One cylindrical electrode of a vacuum capacitor stands on a 25 mm tantalum disc, whose inner face is the datum, and faces electrodes of opposite polarity on both sides. Around it is a can of 28.1 mm inside diameter with its floor at 26.1 mm; inside it is a tube 21.3 mm across with a rim of 21.9 mm. Its free edge will receive a round rim of 0.8 mm wire centred on the wall, and at 32 kV peak at least 1.2 mm must remain everywhere, rim included, with as much overlap as that allows. The electrode is welded in place and heated to 1,400 °C in vacuum, and 5,000 are needed each year.

The electrode has to sit between two walls 3.4 mm apart, so it must be thin. A 0.2 mm tantalum wall, 25 mm outside, leaves 1.55 mm to the can and 1.65 mm to the inner tube.

The rim wire stands 0.3 mm proud on each side and cuts these to 1.25 and 1.35 mm, both above the limit. The outside also comes flush with the disc's edge, where it can be welded all round.

It is cut square to 23.9 mm from drawn tube. With the rim added it reaches 24.7 mm, 1.4 mm short of the can's floor, so the end gap is close to the side gaps and little overlap is wasted.

Drawn tube needs no seam, which would leave a ridge in the high field. Tantalum takes the 1,400 °C heating at this thickness.

The model, in build123d:

```python
"""Electrode tube 1."""

from build123d import *

PACK_H = 27.5
DISC_T = 0.6
TUBE_DS = 25, 21.3, 17.46, 14, 10.5, 7  # stock sizes (the third is 11/16 in)
WALL_T, RING_WIRE, END_GAP = 0.2, 0.8, 1.6  # the end gap runs from a rim to the disc behind the can's floor, which is 0.2 thick and leaves 1.4 here
TUBE_L = PACK_H - 2 * DISC_T - END_GAP - RING_WIRE
ON_BASE = (Align.CENTER, Align.CENTER, Align.MIN)
number = 1

with BuildPart() as tube:
    Cylinder(TUBE_DS[number - 1] / 2, TUBE_L, align=ON_BASE)
    Hole(TUBE_DS[number - 1] / 2 - WALL_T)

result = tube.part
```
